Needed: 1,000 pins a year to hang a field implement on the lower links of a category 2 tractor linkage, one pin per link.

- Datum: the outer face of the clevis, where the pin goes in.
- The clevis has two plates, each 9.53 mm thick with a 28.3 mm hole, and 50.8 mm between them. The tractor's hook takes a 28 mm pin.
- A steel stop is welded on the datum face. Its straight edge lies 17.4 mm from the pin's axis, and it is 36 mm long and 9.5 mm high. It must keep the pin from turning.
- A standard 8 x 42 mm linch pin (DIN 11023) secures the far end.
- Worst load: 49 kN across the pin, with the implement carried over a 3 g bump.
- The driver fits and removes it by hand, in mud and rain.

The 49 kN load sets the material. With the hook's force at mid-span, the worst case, bending is 49 kN x 60.3 mm / 4 = 739 N m. On a 27.9 mm shank that is about 350 MPa. Mild steel would bend, so I turn the pin from 42CrMo4, which in the tempered state yields well above that.

The shank is 27.9 mm, which leaves 0.4 mm of play in the plates for a hand fit with dirt about. The last 5 mm taper by 4 mm in diameter to find the second plate.

The head is 40 mm across and 10 mm thick. Two milled flats, 34 mm apart, leave 0.4 mm to the stop.

The linch pin's 8.5 mm cross hole lies 7 mm beyond the far plate, with 15 mm of steel from its centre to the end. Zinc plating resists the rain.

CAD program (build123d, mm):

```python
"""Lower link pin."""

from build123d import *

PLATE_10 = 9.53
ARM_76 = (50.8, 76.2, 5)
PIN_PLAY = 0.1
PIN_HEAD = 10
LINCH_HOLE = 8.5
LINCH_AT = 7
LINCH_END = 15
LOWER_PIN = 28
SUB = Mode.SUBTRACT


def holes(d, way, depth, points):
    """Holes from each point along way. A hole at a thread's major diameter is tapped."""
    add([Solid.make_cylinder(d / 2, depth + 1, Plane(Vector(p) - way, z_dir=way)) for p in points], mode=SUB)


def through(d, plane, points, reach=30):
    """Holes through a plate that lies about the plane, at its (u, v) points."""
    holes(d, plane.z_dir, 2 * reach, [plane.from_local_coords((*p, -reach)) for p in points])


def block(x, y, z, mode=Mode.ADD):
    """A box between pairs of coordinates."""
    add(Solid.make_box(x[1] - x[0], y[1] - y[0], z[1] - z[0], Plane((x[0], y[0], z[0]))), mode=mode)


def lathe_section(*points):
    """Half the section of a round piece about z, from (diameter, z) points."""
    return Face(Wire.make_polygon([(d / 2, 0, z) for d, z in points]))


def headed_pin(section, head, flats):
    """The head has two flats; either one lies against the welded stop, so that the pin can't turn."""
    with BuildPart() as pin:
        revolve(lathe_section(*section), Axis.Z)
        for s in (-1, 1):
            block(sorted((s * flats / 2, s * head)), (-head, head), (-PIN_HEAD, 0), SUB)
    return pin.part


def hitch_pin_section(d, grip, head, flats):
    """A headed pin with a tapered point, which is pulled by hand; the head's underside is z = 0."""
    end, shank = grip + LINCH_AT + LINCH_END, d - PIN_PLAY
    return [(0, -PIN_HEAD), (head - 2, -PIN_HEAD), (head, 1 - PIN_HEAD), (head, 0), (shank, 0), (shank, end - 5), (shank - 4, end), (0, end)]


def hitch_pin(*sizes):
    with BuildPart() as pin:
        add(headed_pin(hitch_pin_section(*sizes), *sizes[-2:]))
        through(LINCH_HOLE, Plane.YZ, [(0, sizes[1] + LINCH_AT)])
    return pin.part


LOWER_PIN_SIZES = (LOWER_PIN, ARM_76[0] + 2 * PLATE_10, 40, 34)

result = hitch_pin(*LOWER_PIN_SIZES)
```
